An ingredient bin tips about a 14 mm shaft inside a narrow sheet-metal tower, and on the side away from the motor that shaft needs a support. With the shaft's axis as zero, x right, y back and z up, a flanged polymer bush 14 x 16 x 4 with a 1 mm flange has to sit just in front of the bin's link, whose front face is at y -3. The tower's floor is at z -130.5 and its fixed right wall at x 31.5, flat from z -66.5 up and bent away to the right below that; the removable cover's inside is at x -31.5 and z 30.5. Food off-centre in the bin brings the bush to about 100 N. The tower is splashed now and then; the yearly number is 300.

A plain upright plate does this: 4 mm 304, 62 wide and 157.5 high, cut by laser and not bent. It stands on the tower's floor and touches the fixed wall over its upper 93.5, and welds along the floor and that wall hold it in both directions. On the other sides it stops 1 short of the cover's wall and 3.5 below its top, so the cover lifts off freely.

The thickness follows from the bush, which is 4 long and needs support over all of it. Pressure on the shaft is 100 / (14 x 4) = 1.8 MPa, low for a polymer bush. The 16 mm hole is reamed, because a laser edge is too rough for a press fit. The plate's rear face lies at y -4.5. With the bush's 1 mm flange that leaves 0.5 to the link, so the link turns freely but can't wander forward.

The part in build123d (millimetres):

```python
"""Tip bush web."""

from build123d import *

SHEET = 1.5
PLATE = 4
TOP_Z = 1240
TIP_Z = 1372
X = Vector(1, 0, 0)
Y = Vector(0, 1, 0)
CUT = Mode.SUBTRACT


def aim(point, way, across=None):
    """A place whose z axis points along way."""
    return Plane(origin=point, z_dir=way, x_dir=across).location


HERE = Location()


def outline(corners):
    """A sketch through corners (x, y) or (x, y, radius)."""
    with BuildSketch() as sketch:
        Polygon(*[c[:2] for c in corners], align=None)
        for c in corners:
            if len(c) > 2 and c[2]:
                fillet(sketch.vertices().sort_by_distance((c[0], c[1], 0))[0], c[2])
    return sketch.sketch


def rect(x0, x1, y0, y1, r=0):
    return [(x0, y0, r), (x1, y0, r), (x1, y1, r), (x0, y1, r)]


def at_y(y):
    """Sketches are x and z, and grow toward the front."""
    return Plane.XZ.offset(-y)


def plate(plane, corners, thickness, mode=Mode.ADD):
    extrude(plane * outline(corners), thickness, dir=plane.z_dir, mode=mode)


def boss(d, z0, z1, places=(HERE,), mode=Mode.ADD):
    with Locations(*[place * Pos(0, 0, (z0 + z1) / 2) for place in places]):
        Cylinder(d / 2, abs(z1 - z0), mode=mode)


def holes(places, d, depth=8):
    """Plain round holes at these places, from 1 above each to depth below it."""
    boss(d, -depth, 1, places, CUT)


TOWER_HALF = 33
TOWER_TOP = 32
SOLE_Z = TOP_Z - TIP_Z
FEEDER_FOOT = SOLE_Z + SHEET
LINK_T = 6
TIP_BUSH = aim((0, -LINK_T / 2 - 1.5, 0), Y, X)


def tower_web(y):
    plate(at_y(y), rect(SHEET + 1 - TOWER_HALF, TOWER_HALF - SHEET, FEEDER_FOOT, TOWER_TOP - 5), PLATE)


with BuildPart() as part:
    tower_web(TIP_BUSH.position.Y)
    holes([TIP_BUSH], 16)

result = part.part
```
